Three of these shafts count a motor's turns; each joins a small gear wheel to a magnet under a sensor chip. Datum: the encoder base's mounting face on the shaft's own axis; z away from the motor.

- Two bearings, 4 × 9 × 4, z 1.5 to 9.5, bonded on. The shaft enters from the +z side.
- Wheel: bore 3.1, z −4 to 1.5, with a flat 1.15 from the axis between z −4 and −1. It is held by a DIN 6799 clip of size 2.3.
- Magnet: 6 across, 2.5 high, outer face at z 16.5.
- A code disc of 13 radius turns at z 16 to 17; its axis is 18.3 from the nearest shaft.
- Floor of the gear room at z −8.
- Up to 2,850 rpm, almost no load, up to 110 °C.
- 30,000 a year.

The load is negligible, so size follows the neighbours. I turn it from 303 bar, which does not rust and disturbs the magnet's field little.

From the wheel end the diameters only grow, so the shaft drops through both bearings from one side. It is 3 mm under the wheel and 3.97 in the bearings, with 0.03 left for adhesive. A 5.4 shoulder stops it at z 9.5 on the inner ring.

The head is 8 across and 4 high. That leaves 1.3 to the edge of the code disc. Its pocket, 6.1 across and 2 deep, centres the magnet and lets it stand 0.5 proud, at z 16.5.

A flat 1.1 from the axis drives the wheel, but the angle also depends on adhesive. In its 3.1 bore, with its flat at 1.15, a dry wheel could rock by up to 6° each way. Half a tooth, 4.2° on the largest wheel with its 43 teeth, is enough to miscount the turns. So epoxy for 150 °C fills the play. The clip's groove, 0.7 wide, begins 0.1 beyond the wheel, and the tip ends at z −6, 2 clear of the floor.

The model, in CadQuery:

```python
"""Counter shaft."""

import cadquery as cq

BOND = 0.03  # play of a round seat that is glued
COUNTER_BEARING = (4, 9, 4)
WHEEL_FACE = 3
WHEEL_GAP = 1
LIP = 1.5
COUNTER_END, COUNTER_FLAT, COUNTER_SHOULDER, COUNTER_HEAD, COUNTER_TOP = 3, 1.1, 5.4, 8, 16
COUNTER_MAGNET = 6
MAGNET_POCKET = 2
COUNTER_POCKET = COUNTER_MAGNET + 0.1
CLIP_GROOVE = 2.3
CLIP_GROOVE_WIDTH = 0.7
CLIP_OUTSIDE = 6

COUNTER_HUB = LIP + 2 * COUNTER_BEARING[2]
COUNTER_JOURNAL = COUNTER_BEARING[0] - BOND
WHEEL_BOTTOM = -WHEEL_GAP - WHEEL_FACE
CLIP_AT = WHEEL_BOTTOM - 0.1 - CLIP_GROOVE_WIDTH
COUNTER_TIP = CLIP_AT - 1.2
COUNTER_PROFILE = [
    (COUNTER_END / 2 - 0.3, COUNTER_TIP), (COUNTER_END / 2, COUNTER_TIP + 0.3), (COUNTER_END / 2, LIP + 0.2),
    (COUNTER_JOURNAL / 2 - 0.3, LIP + 0.2), (COUNTER_JOURNAL / 2, LIP + 0.5), (COUNTER_JOURNAL / 2, COUNTER_HUB),
    (COUNTER_SHOULDER / 2, COUNTER_HUB), (COUNTER_SHOULDER / 2, COUNTER_TOP - 4), (COUNTER_HEAD / 2, COUNTER_TOP - 4), (COUNTER_HEAD / 2, COUNTER_TOP),
]
FLAT_END = -0.5


clip_groove = (
    cq.Workplane("XY", origin=(0, 0, CLIP_AT))
    .circle(CLIP_OUTSIDE / 2)
    .circle(CLIP_GROOVE / 2)
    .extrude(CLIP_GROOVE_WIDTH)
)
flat = (
    cq.Workplane("XY")
    .box(10, 5, 10, centered=(True, False, False))
    .translate((0, COUNTER_FLAT, FLAT_END - 10))
)

shaft = (
    cq.Workplane("XZ")
    .polyline([(0, COUNTER_TIP), *COUNTER_PROFILE, (0, COUNTER_TOP)])
    .close()
    .revolve(360, (0, 0, 0), (0, 1, 0))
    .cut(clip_groove)
    .cut(flat)
    .faces(">Z")
    .workplane(origin=(0, 0, COUNTER_TOP))
    .hole(COUNTER_POCKET, MAGNET_POCKET)
)

result = shaft
```
